This link of a small robot arm joins an upright joint to a level one; datum is where their axes cross. The upright joint's flange faces up 59 mm below, and the level joint's flange faces outward 33.5 mm to one side. Both have a 12 mm pilot, six M3 threads and a 2.5 mm dowel on a 27 mm circle, with a gear body of 60 mm diameter around them. The upper arm's barrel, 70 mm across, lies on the level axis from 36 mm on the far side to 23.5 mm on the flange's side. Its 46 mm stub swings 105 degrees either way from upright. Four thin wires go from one hollow flange to the other. A round plastic cap, held by three M2 screws on a 61.5 mm circle, covers them outside the level flange. The arm's fixed foot ends 66 mm below the datum; it and the barrel's end beside the level flange each carry a 2 mm rubber ring, which this part must not touch. Each joint gives 19 N m at peak. Forty a year are built.

The barrel has to turn inside this part, so it becomes a round base with a single cheek beside the barrel. The base is 76 mm across and the cheek 66 mm, ending 43 mm from the datum.

The base's top is hollowed to 71.2 mm, which clears the barrel by 0.6 mm. To both sides it falls away at 15 degrees, so the stub passes with 1 mm to spare at 105 degrees.

Each flange bolts to a 4 mm web at the bottom of a 62 mm recess that clears the gear body. Wells behind the webs let the screws in. A slanted 4 mm hole takes the wires from well to well. It runs at 45 degrees, and its axis meets the plane of the cheek's end 26.2 mm below the datum, which leaves a 1.3 mm wall both to the cheek's recess and to the outside. A 5 mm hole at 41 degrees, meeting that plane 21.3 mm below the datum, would break 2.5 mm into the recess, where the screw heads of the turning gear body pass within 0.3 mm and can chafe the wires. The hole ends 38 mm down its axis, just short of the lower web. One of the cap's threads is at the top and two are low at the sides, because a screw at the bottom would reach the middle of the hole. The cap is fitted to match, with the cable slot inside its rim over the hole.

I mill it from 6061 billet: seats and saddle first, while the block can still be clamped square, then the round outside.

The model, in CadQuery:

```python
"""Shoulder."""

import math
import cadquery as cq

PITCH = {2: 0.4, 3: 0.5}
CLEARANCE = {2: 2.2, 3: 3.4}
LEAD_IN = 0.4
PIN = (2.5, 6)
PIN_FREE = 0.01
PEDESTAL_TOP = 181
BASE_PLATE_T = 9
FOOT_CONE = (98, 78, 17)
SHOULDER_D, SHOULDER_Z, SHOULDER_WELL, CHEEK_D, CHEEK_END = 76, 273, 36, 66, 43
HUB_D = 70
HUB_SPAN = (-36, 23.5)
STUB_D = 46
BLEND = 5
SEAM = 3
BUS_WAY = 4
ARM_RANGES = {"J1": (-175, 175), "J2": (-105, 105), "J3": (-150, 150), "J4": (-175, 175), "J5": (-120, 120), "J6": (-175, 175)}  # degrees from the upright, stretched arm
FAR = 200

RING_D = 60  # circular spline: outside
FLANGE_CIRCLE = 27  # bolt circle of the next link
FLANGE_M = 3
PILOT = (12, 2)
ARM_FOOT_Z = PEDESTAL_TOP + BASE_PLATE_T
SHOULDER_FLOOR = ARM_FOOT_Z + FOOT_CONE[2] + SEAM
J1_OUT = SHOULDER_FLOOR + 4
J2_OUT = HUB_SPAN[1] + 10
WEB = 4


def output_seat(plane, mouth, well):
    """In a joint's frame: the recess, pilot and screw holes with which the next link sits on the flange."""
    recess, pilot = RING_D / 2 + 1, PILOT[0] / 2
    profile = [
        (0, -mouth),
        (recess, -mouth),
        (recess, 0),
        (pilot + LEAD_IN, 0),
        (pilot, LEAD_IN),
        (pilot, WEB),
        (well / 2, WEB),
        (well / 2, FAR),
        (0, FAR),
    ]
    screws = (
        cq.Workplane("XY")
        .polarArray(FLANGE_CIRCLE / 2, 30, 360, 6)
        .circle(CLEARANCE[FLANGE_M] / 2)
        .extrude(WEB)
    )
    pin = cq.Workplane("XY").moveTo(FLANGE_CIRCLE / 2, 0).circle((PIN[0] + PIN_FREE) / 2).extrude(PIN[1] / 2 + 1)
    tool = (
        cq.Workplane("XZ")
        .polyline(profile)
        .close()
        .revolve(360, (0, 0), (0, 1))
        .union(screws)
        .union(pin)
    )
    return cq.Workplane(obj=tool.val().moved(plane.location))


def cheek(length):
    return cq.Workplane("XY").circle(CHEEK_D / 2).extrude(length).rotate((0, 0, 0), (0, 1, 0), 90)


floor, inner, slope = SHOULDER_FLOOR - SHOULDER_Z, HUB_SPAN[1] + SEAM, math.radians(ARM_RANGES["J2"][1] - 90)
ridge = -(STUB_D / 2 + 1) / math.cos(slope)  # the saddle falls away under the upper arm's swing
eaves = ridge - SHOULDER_D * math.tan(slope)

shoulder = (
    cq.Workplane("XY", origin=(0, 0, floor))
    .circle(SHOULDER_D / 2)
    .extrude(FAR / 2 - floor)
    .union(cheek(FAR / 2))
    .edges("not (%LINE or %CIRCLE)")
    .fillet(BLEND)
)

envelope = (
    cq.Workplane("XY")
    .box(FAR + CHEEK_END, 2 * FAR, -floor, centered=(False, True, False))
    .translate((-FAR, 0, floor))
    .union(cheek(CHEEK_END))
)
shoulder = shoulder.intersect(envelope)

saddle = (
    cq.Workplane("YZ", origin=(-FAR, 0, 0))
    .polyline([(-SHOULDER_D, eaves), (0, ridge), (SHOULDER_D, eaves), (SHOULDER_D, FAR), (-SHOULDER_D, FAR)])
    .close()
    .extrude(FAR + inner)
)
hub = cq.Workplane("YZ", origin=(inner, 0, 0)).circle((HUB_D + 1.2) / 2).extrude(-FAR)
shoulder = shoulder.cut(saddle).cut(hub)

j1 = cq.Plane.named("XY", origin=(0, 0, J1_OUT - SHOULDER_Z))
j2 = cq.Plane.named("YZ", origin=(J2_OUT, 0, 0))
shoulder = shoulder.cut(output_seat(j1, J1_OUT - SHOULDER_FLOOR, SHOULDER_WELL))
shoulder = shoulder.cut(output_seat(j2, J2_OUT - inner, CHEEK_D - 10))

# the bus cable's way from J1 to J2, midway between the cheek's recess and the outside
shoulder_way = cq.Plane(origin=(CHEEK_END, 0, -26.2), xDir=(1, 0, -1), normal=(1, 0, 1))
shoulder = shoulder.cut(cq.Workplane(shoulder_way).circle(BUS_WAY / 2).extrude(-38))  # ends short of J1's web

# cap screws, turned, so that no screw meets the cable's way
cap_m, cap_head = 2, 3.5
thread_depth = 8 + 1.6 * PITCH[cap_m]
for d, depth in [(cap_m, thread_depth), (cap_m - PITCH[cap_m], thread_depth + 2 * PITCH[cap_m])]:
    holes = (
        cq.Workplane("YZ", origin=(CHEEK_END + cap_head, 0, 0))
        .polarArray((CHEEK_D - 4.5) / 2, 90, 360, 3)
        .circle(d / 2)
        .extrude(-depth)
    )
    shoulder = shoulder.cut(holes)

result = shoulder
```
